This piece joins the base of a welding arm to the reducer that turns everything above. Heights count from the base's top face, and angles from straight ahead.

Below: a Ø370 face with a Ø316 register 8 deep, sixteen M12 threads on Ø346 starting at 11.25°, and a 10 mm clocking pin standing up 12 at radius 172, 22.5°.

Above: the reducer seats at height 45. Its Ø283.96 body hangs through, and its flange is Ø332. Sixteen M12 screws on Ø316, starting at 0°, reach 20 below the seat. A 10 mm pin reaches 12 down at radius 152, 11.25°.

A stop pin outside leaves a radius of 193. In a crash the arm tips the joint with 21 kN m, and the drive twists it with 4.9. Lifting eyes must fit with the reducer in place. Weld-shop dust; 300 a year.

Two circles of M12 screws lie only 15 mm apart in radius, and that shapes the ring. It is turned from S355, Ø370 outside with a Ø284 bore for the reducer. A Ø315.8 spigot, 6 high, centres it in the base.

The lower screws sit in sixteen milled notches, 22 wide and 30 deep, open to the outside. These leave 15 mm under the heads. They stand half a pitch from the reducer's threads: at the same angle a notch, which starts at radius 162, would cut into threads that reach 164.

In the crash the most loaded lower screw sees 4 × 21 / (16 × 0.346) = 15 kN, well under the preload of a class 12.9 M12. The reducer's threads are 23 deep. Each clocking pin gets a reamed 10 mm hole. Four M8 threads on Ø350, 5 mm clear of the reducer's flange, are meant for lifting eyes, but the common DIN 580 eye can't be turned in with the reducer in place. The flange stands 20 high, 9 mm from the thread's centre: the eye's shoulder, 20 across, would foul it by 1, and its ring, 36 across, by 9. So each thread must get an M8 stud and a sleeve, 14 mm outside and 25 long, which carry a DIN 582 eye nut above the flange and its screw heads. These eyes may only be pulled straight up.

The model, in build123d:

```python
"""Mounting ring. z counts from the underside of the base's feet: the base's top face lies at 185 and the reducer's seat at 230. x points straight ahead."""

from functools import cache
from math import atan2, cos, degrees, hypot, radians, sin, tan
from typing import NamedTuple
from build123d import *

LEAD = 0.5
X = Vector(1, 0, 0)
Z = Vector(0, 0, 1)
WORLD = Location()


def point(place, x=0, y=0, z=0):
    return (place * Pos(x, y, z)).position


def way(place, direction=Z):
    return point(place, *direction) - place.position


def polar(r, angle, u=0, v=0):
    return u + r * cos(radians(angle)), v + r * sin(radians(angle))


def circle_of(count, r, z, start=0):
    return [Vector(*polar(r, start + 360 * k / count), z) for k in range(count)]


PITCH = {3: 0.5, 4: 0.7, 5: 0.8, 6: 1, 8: 1.25, 10: 1.5, 12: 1.75, 16: 2}
CLEARANCE = {3: 3.4, 4: 4.5, 5: 5.5, 6: 6.6, 8: 9, 10: 11, 12: 13.5, 16: 17.5}
COUNTERBORE = {3: 6.5, 4: 8, 5: 10, 6: 11, 8: 15, 10: 18, 12: 20, 16: 26}


class Cut(NamedTuple):
    """Round features of one size. They start at points and go in against axis.
    kind: drill, tap, ream, sink, flat (flat floor), seat (a fit), face; cored: the hole that is there; island: what stays; fine: a fine thread's pitch."""
    name: str
    kind: str
    points: list
    axis: Vector
    d: float
    depth: float
    through: bool = False
    cored: float = 0
    island: float = 0
    cone: int = 140
    fine: float = 0

    def moved(self, place):
        return self._replace(points=[point(place, *p) for p in self.points], axis=way(place, self.axis))

    @property
    def pitch(self):
        return self.fine or PITCH.get(self.d, 0)

    @property
    def drilled(self):
        return self.depth + (0 if self.through else {"tap": 2 * self.pitch, "ream": 1}.get(self.kind, 0))

    @property
    def pilot(self):
        return round(self.d - {"tap": self.pitch, "ream": 0.2 if self.d <= 13 else 0.5}.get(self.kind, 0) + 0.001, 1)

    @property
    def threads(self):
        return [{"male": False, "d": self.d, "pitch": self.pitch, "from": tuple(p), "to": tuple(p - self.axis * self.depth)} for p in self.points]


class Screws(NamedTuple):
    """Screws whose heads bear at points. grip: what they clamp; sink: the counterbore over the head's seat."""
    name: str
    d: int
    length: int
    points: list
    grip: float
    sink: float = 0
    axis: Vector = Z
    standard: str = "ISO4762"
    through: bool = False

    def moved(self, place):
        return self._replace(points=[point(place, *p) for p in self.points], axis=way(place, self.axis))

    @property
    def places(self):
        return [Plane(p, z_dir=self.axis).location for p in self.points]

    @property
    def holes(self):
        return Cut(self.name + " holes", "drill", self.points, self.axis, CLEARANCE[self.d], self.grip, True)

    @property
    def seats(self):
        if self.standard == "ISO10642":
            return Cut(self.name + " countersinks", "sink", self.points, self.axis, 2.25 * self.d, 1.125 * self.d)
        return Cut(self.name + " seats", "flat", [p + self.axis * self.sink for p in self.points], self.axis, COUNTERBORE[self.d], self.sink)

    @property
    def tapped(self):
        depth = round(self.length - self.grip + 1.5 * PITCH[self.d] + 0.5)
        return Cut(self.name + " threads", "tap", [p - self.axis * self.grip for p in self.points], self.axis, self.d, depth)

    def tapped_through(self, wall):
        return self.tapped._replace(depth=wall, through=True)


DOWELS = {"Dowel": (6, 16), "Diamond dowel": (6, 16), "Large diamond dowel": (10, 24), "J2 block dowel": (20, 50), "J3 block dowel": (16, 40)}
HARD_DOWEL_FIT = (0.015, -0.03, 0.02)  # over the nominal size: the stop blocks' m6 dowels, their seats and the holes that slip over them


class Dowel(NamedTuple):
    """It stands half in each of two pieces that meet at the point at; axis points out of the one that it is pressed into, and radial away from their pilot."""
    name: str
    at: Vector
    axis: Vector
    radial: Vector = X

    def moved(self, place):
        return self._replace(at=point(place, *self.at), axis=way(place, self.axis), radial=way(place, self.radial))

    @property
    def diameters(self):
        """Of the dowel, its seat and its hole."""
        return [round(DOWELS[self.name][0] + over * ("block" in self.name), 3) for over in HARD_DOWEL_FIT]

    @property
    def seat(self):
        return Cut("Dowel hole", "ream", [self.at], self.axis, self.diameters[1], DOWELS[self.name][1] / 2 + 1)

    @property
    def hole(self):
        return self.seat._replace(axis=-self.axis, d=self.diameters[2])

    @property
    def place(self):
        return Plane(self.at - self.axis * DOWELS[self.name][1] / 2, x_dir=self.radial, z_dir=self.axis).location


def outline(corners, plane=Plane.XY):
    """A face through corners (u, v), or (u, v, radius) where they are rounded."""
    with BuildSketch() as flat:
        Polygon(*[c[:2] for c in corners], align=None)
        for u, v, radius in (c for c in corners if len(c) > 2):
            fillet(flat.vertices().sort_by_distance((u, v, 0))[0], radius)
    return plane * flat.sketch


def spin(profile, place=WORLD, mode=Mode.ADD):
    """Revolves corners (r, z) about the z of place."""
    return revolve(place * outline(profile, Plane.XZ), Axis(place.position, way(place)), mode=mode)


def broken(profile, size=LEAD):
    """An anticlockwise turned profile with its outside corners chamfered."""
    result = []
    for a, b, c in zip(profile[-1:] + profile, profile, profile[1:] + profile[:1]):
        before, after = Vector(*b) - Vector(*a), Vector(*c) - Vector(*b)
        if b[0] and before.normalized().cross(after.normalized()).Z > 0.95 and min(before.length, after.length) > 2 * size:
            result += [tuple(Vector(*b) + step.normalized() * size)[:2] for step in (-before, after)]
        else:
            result.append(b)
    return result


def cutter(cut):
    r, depth = cut.d / 2, cut.depth
    if cut.kind == "sink":
        profile = [(0, 0), (0, -depth), (r, 0)]
    elif cut.island:
        profile = [(cut.island / 2 - LEAD, 0), (cut.island / 2, -LEAD), (cut.island / 2, -depth), (r, -depth), (r, 0)]
    else:
        mouth = [(r, -LEAD), (r + LEAD, 0)] if cut.kind == "seat" else [(r, 0)]
        floor = [(0, -depth), (r, -depth)]
        if cut.kind in ("drill", "tap", "ream") and not cut.through:
            tip = [(0, -cut.drilled - cut.pilot / 2 / tan(radians(cut.cone / 2))), (cut.pilot / 2, -cut.drilled)]
            floor = tip if cut.kind == "drill" else tip + [(cut.pilot / 2, -depth), (r, -depth)]
        profile = [(0, 0), *floor, *mouth]
    with BuildPart() as tool:
        spin(profile)
    return tool.part


def machine(*cuts):
    for cut in cuts:
        tool = cutter(cut)
        with Locations(*[Plane(p, z_dir=cut.axis).location for p in cut.points]):
            add(tool, mode=Mode.SUBTRACT)


class Reducer(NamedTuple):
    name: str
    ratio: int
    body: float  # radii
    flange: float
    bore: float
    output: float
    low: int  # heights
    flange_top: int
    top: int
    face: int
    shaft: int  # input: diameter, bore, from, to
    hollow: int
    shaft_low: int
    shaft_top: int
    case_screws: Screws
    output_screws: Screws
    grams: int
    shoulder: int = 0  # the height on the input against which its gear is set

    @property
    def journal(self):
        return self.shaft / 2 + 3 * bool(self.shoulder)

    @property
    def races(self):
        """The section of the two main bearings, and where they stand."""
        return round(self.bore / 9), (self.low + 7, self.low + round(0.6 * (self.top - self.low)))

    @property
    def input_race(self):
        """The ring by which the input runs in the output."""
        return self.journal + 2, self.shaft_top - 14, self.shaft_top - 8

    @property
    def o_ring(self):
        return round(2 * self.body) + 2


RV1 = Reducer("hollow cycloidal reducer size 200, 88:1, 1960 N m", 88, 142, 166, 119, 119, -70, 20, 20, 26, 64, 50, -130, 10,
              Screws("J1 case screw", 12, 30, circle_of(16, 158, 10), 10, 10),
              Screws("J1 output screw", 12, 100, circle_of(12, 92, -51, 15), 77, 13, -Z), 48000, -101)
RV2 = Reducer("cycloidal reducer size 320, 141:1, 3136 N m", 141, 122.5, 147.5, 105, 105, -28, 24, 54, 70, 52, 35, -56, 40,
              Screws("J2 case screw", 12, 45, circle_of(16, 136, 24, 11.25), 24),
              Screws("J2 output screw", 16, 45, circle_of(12, 78, 96, 15), 26, 3), 40000)
RV3 = Reducer("cycloidal reducer size 160, 141:1, 1600 N m", 141, 95, 119, 85, 85, -40, 20, 32, 43, 38, 24, -88, 20,
              Screws("J3 case screw", 10, 40, circle_of(16, 107, 20, 11.25), 20),
              Screws("J3 output screw", 12, 40, circle_of(12, 62, 67, 15), 24, 3), 21000)
RV4 = Reducer("hollow cycloidal reducer size 170, 59:1, 420 N m, main bearings for a tilt of 2000 N m and 4000 at a stop", 59, 70, 85, 62, 70, -20, 22, 30, 50, 50, 36, -45, 45,
              Screws("J4 case screw", 6, 25, circle_of(16, 77.5, 16, 11.25), 16, 6),
              Screws("J4 output screw", 6, 45, circle_of(16, 62, 85, 11.25), 35), 8800, -16)
RV5 = Reducer("cycloidal reducer size 25, 56:1, 245 N m", 56, 53, 66.5, 46, 46, -5, 14, 34, 42, 14, 0, -22, 30,
              Screws("J5 case screw", 5, 25, circle_of(16, 60.5, 14, 11.25), 14),
              Screws("J5 output screw", 8, 20, circle_of(8, 30, 50, 22.5), 8), 3800, -1)
RV6 = Reducer("cycloidal reducer size 25 in a long case, 56:1, 245 N m", 56, 50, 65, 44, 49, -50, 13, 13, 17, 12, 0, -78, 5,
              Screws("J6 case screw", 5, 20, circle_of(16, 57.5, 7, 11.25), 7, 6),
              Screws("J6 output screw", 6, 16, circle_of(12, 38.5, 25, 15), 8, 8), 3800, -61)
REDUCERS = {1: RV1, 2: RV2, 3: RV3, 4: RV4, 5: RV5, 6: RV6}
RING_TOP = 230
AT_RV1 = Pos(0, 0, RING_TOP)  # the reducer's seat


def dowel_between(n, screws, z, axis, inward=0):
    """Clocks a case or an output, between its first two screws."""
    first = screws.points[0]
    angle = degrees(atan2(first.Y, first.X)) + 180 / len(screws.points)
    return Dowel("Large diamond dowel" if n <= 3 else "Diamond dowel", Vector(*polar(hypot(first.X, first.Y) - inward, angle), z), axis, Vector(polar(1, angle)))


CASE_DOWELS = {n: dowel_between(n, r.case_screws, 0, -Z, 6 * (n == 1)) for n, r in REDUCERS.items()}


def case_fixing(n, place):
    """What a housing needs for a reducer's case."""
    return [REDUCERS[n].case_screws.moved(place).tapped, CASE_DOWELS[n].moved(place).hole]


DRUM_R = 185
DRUM_BORE = 158
DRUM_TOP = 185
NOTCH_R, NOTCH_WIDTH, NOTCH_DEPTH, RING_SPIGOT, RING_PLAY = 173, 22, 30, 6, 0.1
RING_SCREWS = Screws("Ring screw", 12, 35, circle_of(16, NOTCH_R, RING_TOP - NOTCH_DEPTH, 11.25), RING_TOP - NOTCH_DEPTH - DRUM_TOP, NOTCH_DEPTH)
RING_DOWEL = Dowel("Large diamond dowel", Vector(NOTCH_R - 1, 0, DRUM_TOP), Z).moved(Rot(0, 0, 22.5))
RING_PROFILE = broken([(RV1.body, DRUM_TOP - RING_SPIGOT), (DRUM_BORE - RING_PLAY, DRUM_TOP - RING_SPIGOT), (DRUM_BORE - RING_PLAY, DRUM_TOP), (DRUM_R, DRUM_TOP), (DRUM_R, RING_TOP), (RV1.body, RING_TOP)])
RING_CUTS = [RING_SCREWS.holes, *case_fixing(1, AT_RV1)]
RING_EYES = Cut("Lifting threads", "tap", circle_of(4, NOTCH_R + 2, RING_TOP), Z, 8, RING_TOP - DRUM_TOP, True)


@cache
def make_mounting_ring():
    with BuildPart() as p:
        spin(RING_PROFILE)
        with BuildSketch(Plane.XY.offset(RING_TOP)):
            with PolarLocations(NOTCH_R + NOTCH_WIDTH / 2, len(RING_SCREWS.points), 11.25):
                SlotCenterToCenter(NOTCH_WIDTH, NOTCH_WIDTH)
        extrude(amount=-NOTCH_DEPTH, mode=Mode.SUBTRACT)
        machine(*RING_CUTS, RING_EYES, RING_DOWEL.hole)
    return p.part


result = make_mounting_ring()
```
